A cast cover over a robot's shoulder motor must keep out hose water, and this part seals it. Both faces are machined flat. The seat's outer edge is round, of radius 64 about the motor's axis, with a tangent tail of radius 22 centred 76 mm rearward and 30 mm down. Inside the round part lies a bore whose edge is at radius 55.5. The motor's leads pass through a Ø20 hole in the tail, 71.5 mm rearward and 25 mm down. The cover is hollow, and along the straight side above the tail its inner edge comes within 4 mm of the seat's outer edge. Four M4 screws pass through: 59.5 mm ahead of, above and below the axis, and one 92.5 mm rearward and 33 mm down. Oil mist may reach the joint from inside. The cover comes off for service, and each screw should need no more than 1.5 kN to close the joint. 300 a year.

Few screws and a low closing force call for a soft, narrow seal. It is cut from 1 mm nitrile sheet of 40 Shore A, which stands oil and water, and is meant to be squeezed by a fifth to 0.8 mm. A steel-rule die cuts the whole outline in one stroke.

The band is 4 mm wide, because a full-width gasket would need more force for the same squeeze. Its middle runs 3 mm inside the seat's edge, which leaves 1 mm of seat outside the band. On the round part it covers radius 59 to 63 and stays 3.5 mm clear of the bore. The straight side above the tail sets the 3 mm, for the cover's rim is only 4 mm wide there at its narrowest. With its middle on the screws' circle, 4.5 mm inside the edge, the band would lie 2.5 to 6.5 mm inside it, and just 1.5 mm would be squeezed at that place, too little to trust against a hose. As it runs now, 3 mm of the band is squeezed there.

At each screw the band widens to an eye of Ø10.4 round a Ø3.5 hole. The hole grips the thread, so that the gasket stays in place while the cover is offered up sideways. At Ø4 it wouldn't, for an M4 thread measures 3.84 to 3.98 mm over its crests. The eye keeps 3.2 mm of rubber round the screw; at the three round-side screws it overhangs the seat by 0.7 mm outside and 1.2 mm inside.

The model, in FreeCAD:

```python
"""Motor cover gasket, flat on its seat at z = 0. The origin is on the motor's axis, X points forward and Y down."""

import math
import FreeCAD as App
import Part
from FreeCAD import Vector


def flipped(spots):
    """The same spots seen from the other side."""
    return [(u, -v) for u, v in spots]


GASKET = 1
GASKET_WIDE = 4
GASKET_WEB = 3.2
GASKET_INSET = 3  # from the seat's edge to the band's middle; beside the tail the cover's rim is only 4 wide
GASKET_GRIP = 0.5  # a screw's hole is smaller than its thread by this

MOTOR_PAD_R = 64
MOTOR_PAD_TAIL = (-76, -30)
MOTOR_PAD_TAIL_R = 22
MOTOR_COVER_SPOTS = [(59.5, 0), (0, 59.5), (0, -59.5), (-92.5, -33)]
MOTOR_COVER_SCREW = 4


def motor_pad_outline(inset):
    """The seat of the shoulder motor's cover, drawn in by inset: round about the axis, with a tail over the leads' hole."""
    tail = Vector(*flipped([MOTOR_PAD_TAIL])[0], 0)
    turn = math.degrees(math.acos((MOTOR_PAD_R - MOTOR_PAD_TAIL_R) / tail.Length))
    along = Vector(tail).normalize()
    a, b = (App.Rotation(Vector(0, 0, 1), way * turn).multVec(along) for way in (1, -1))
    pad_r = MOTOR_PAD_R - inset
    tail_r = MOTOR_PAD_TAIL_R - inset
    return Part.Wire([
        Part.Arc(a * pad_r, along * -pad_r, b * pad_r).toShape(),
        Part.LineSegment(b * pad_r, tail + b * tail_r).toShape(),
        Part.Arc(tail + b * tail_r, tail + along * tail_r, tail + a * tail_r).toShape(),
        Part.LineSegment(tail + a * tail_r, a * pad_r).toShape(),
    ])


def band_gasket(outer, inner, spots, screw):
    """A narrow band between two outlines, with an eye that grips each screw."""
    up = Vector(0, 0, GASKET)
    band = Part.Face(outer).extrude(up).cut(Part.Face(inner).extrude(up))
    eyes = []
    holes = []
    for x, y in spots:
        spot = Vector(x, y, 0)
        eye = Part.makeCylinder(screw / 2 + GASKET_WEB, GASKET, spot)
        # the eye's seam lies inside the band
        eye.rotate(spot, Vector(0, 0, 1), math.degrees(math.atan2(y, x)) + 90)
        eyes.append(eye)
        holes.append(Part.makeCylinder((screw - GASKET_GRIP) / 2, GASKET, spot))
    return band.multiFuse(eyes).cut(Part.makeCompound(holes)).removeSplitter()


outer = motor_pad_outline(GASKET_INSET - GASKET_WIDE / 2)
inner = motor_pad_outline(GASKET_INSET + GASKET_WIDE / 2)

result = band_gasket(outer, inner, flipped(MOTOR_COVER_SPOTS), MOTOR_COVER_SCREW)
Part.show(result)
```
